- Job: gathers the force of three nested compression springs and passes it to a pull rod, in the unit that balances a robot's arm.
- Springs, outside / inside diameter and greatest force: 296 / 232 mm, 30 kN; 218 / 168 mm, 20 kN; 156 / 120 mm, 10 kN. All press on the same side.
- Rod: a 40 mm shank through the centre. A 50 mm shoulder stands on the spring side and an M36 nut on the other, 36 mm apart.
- Housing: 308 mm bore, as cast. The rod has its own guide, so the piston must not touch.
- Stroke about 127 mm, at every arm movement.
- 400 a year.

Three springs must sit centred on one disc and never rub on each other or the housing. I turn the disc from a sawn round of C45. All its steps face one way, so one chucking cuts every seat.

Each spring gets a flat seat and a low spigot 4 mm smaller than its inside: 228, 164 and 116 mm, standing 6, 4 and 4 mm high. The rim is 292 mm across, which leaves 8 mm all round to the rough bore.

Stepping the face also puts the metal where bending is greatest: 22 mm thick under the outer spring and 36 mm at the hub. Taken as strips that bend over the nut, 55 mm across, the three forces make 4.9 kN·m. Over a section 173 mm round and 36 mm thick that is 130 MPa, well under the steel's yield.

The 40 mm bore is plain; nut and shoulder clamp the hub.

The model, in CadQuery:

```python
"""Piston."""

import cadquery as cq

LEAD_IN = 0.8
PISTON_BORE = 40

result = (
    cq.Workplane("XY")
    .circle(292 / 2).extrude(22)
    .faces(">Z").edges().chamfer(LEAD_IN)
    .faces(">Z").workplane().circle(228 / 2).extrude(6)
    .faces(">Z").edges().chamfer(LEAD_IN)
    .faces(">Z").workplane().circle(164 / 2).extrude(4)
    .faces(">Z").edges().chamfer(LEAD_IN)
    .faces(">Z").workplane().circle(116 / 2).extrude(4)
    .faces(">Z").workplane().hole(PISTON_BORE)
    .faces("<Z or >Z").edges().chamfer(LEAD_IN)
)
```
